- Job: the long member on each side of a spraying drone's rectangular frame. Datum: its axis at mid length; x along, y inward, z up.
- Corner blocks, 30 mm wide and 40 high, begin at x = ±183. Their plugs, 25.7 mm wide and from z = -17.9 to 17.3, reach in to x = ±105. They have M4 threads in the outer flank at (x ±176, z 8) and (±148, -8), and M5 from below at x = ±164. A cable way leaves each plug open above z = -9.5, from y = -5.5 inward.
- The liquid tank rests on top at z = 20. Its M5 threads face the inner side at y = 15, z = -9, x = -14 and 85; mirrored on the other side of the frame.
- Fittings on top need M4 threads at x = -132, -76 and 170, mirrored likewise.
- Load: up to 110 N m of vertical bending along its length, from the rotors' lift at both ends; 180 N from the tank.
- Outdoors, in pesticide mist.
- 6,000 a year.

The member must take bending, accept a long plug at each end and cost little. A closed tube does all three. I choose extruded 6061-T6, 30 x 40 mm with 2 mm walls, sawn to 366 mm, drilled and anodised.

Beside a 6 mm hole in the roof the section modulus is about 2,500 mm³, so 110 N m gives 44 MPa nominal against a yield of 240. The plugs press harder on the walls locally, and that needs a load test.

Walls of 2 mm are too thin to tap, so the top has 6 mm holes for M4 rivet nuts. These hang 10.5 mm into the tube, to z = 9.5, where the plugs' cable ways leave them room. A tank bolt would squeeze the tube flat. Its outer hole is therefore 8.2 mm, to pass a spacer that bears on the inner wall, where the hole is only 5.5 mm.

The tank and top holes are repeated about the middle, so one part fits either side. The outer wall has holes only for the corners' screws and the tank bolts: any more would serve nothing in the brief, cost drilling and let more mist in.

The part in FreeCAD (millimetres):

```python
"""Side rail."""

import FreeCAD as App
import Part
from FreeCAD import Vector

CLEAR = {3: 3.4, 4: 4.5, 5: 5.5, 6: 6.6}  # ISO 273 clearance holes
ARM_Z = 346
RAIL_W, RAIL_H, RAIL_WALL, RAIL_R = 30, 40, 2, 2
RAIL_Y, BEAM_X = 175, 210
RAIL_START = 27  # from the middle of a corner to the end of a rail or beam
PLUG_SCREWS = ((34, 8), (62, -8))  # along the rail from the corner's middle, height
SOCKET_SCREW = 46
TANK_BOLTS, TANK_BOLT_Z = (-14, 85), 337
CRUSH_D = 8
FRAME_NUT_D = 6
TRAY_SCREW, TRAY_SIDE_X = 101, 170  # along the beam, along the rails
TAIL_POSTS = ((-243, 112, 396), (-104, 150, 418))
CONNECTOR_X = -201
CONNECTOR_SCREW = 39
GUIDE_SCREW = 28
BRACKET_SCREW = 22


def bore(d, start, way, length):
    """A plain hole."""
    return Part.makeCylinder(d / 2, length, Vector(*start), Vector(*way))


def member_holes(side_rail):
    """(place, way, diameter, depth) of every hole in a rail or beam. It lies along x with its outer face toward -y, and fits either side."""
    middle = BEAM_X if side_rail else RAIL_Y
    out, top, wall = -RAIL_W / 2, RAIL_H / 2, RAIL_WALL + 2
    holes = []
    for s in (-1, 1):
        holes += [((s * (middle - u), out, z), (0, 1, 0), CLEAR[4], wall) for u, z in PLUG_SCREWS]
        holes += [((s * (middle - SOCKET_SCREW), 0, -top), (0, 0, 1), CLEAR[5], wall)]
        if side_rail:
            holes += [((s * x, face * out, TANK_BOLT_Z - ARM_Z), (0, face, 0), d, wall) for x in TANK_BOLTS for face, d in ((1, CRUSH_D + 0.2), (-1, CLEAR[5]))]
            holes += [((s * x, 0, top), (0, 0, -1), FRAME_NUT_D, wall) for x in (TAIL_POSTS[1][0] - GUIDE_SCREW, TAIL_POSTS[1][0] + GUIDE_SCREW, TRAY_SIDE_X)]
        else:
            holes += [((s * u, v, top), (0, 0, -1), FRAME_NUT_D, wall) for u, v in ((TRAY_SCREW, 0), (CONNECTOR_SCREW, BEAM_X + CONNECTOR_X))]
            holes += [((s * BRACKET_SCREW, 0, -top), (0, 0, 1), FRAME_NUT_D, wall)]
    return holes


side_rail = True

half = (BEAM_X if side_rail else RAIL_Y) - RAIL_START
tube = Part.makeBox(2 * half, RAIL_W, RAIL_H, Vector(-half, -RAIL_W / 2, -RAIL_H / 2))
tube = tube.makeFillet(RAIL_R, [e for e in tube.Edges if e.BoundBox.XLength > half])
inner_w, inner_h = RAIL_W - 2 * RAIL_WALL, RAIL_H - 2 * RAIL_WALL
tube = tube.cut(Part.makeBox(2 * half, inner_w, inner_h, Vector(-half, -inner_w / 2, -inner_h / 2)))
tube = tube.cut([bore(d, at, way, depth) for at, way, d, depth in member_holes(side_rail)])

result = tube
Part.show(result)
```
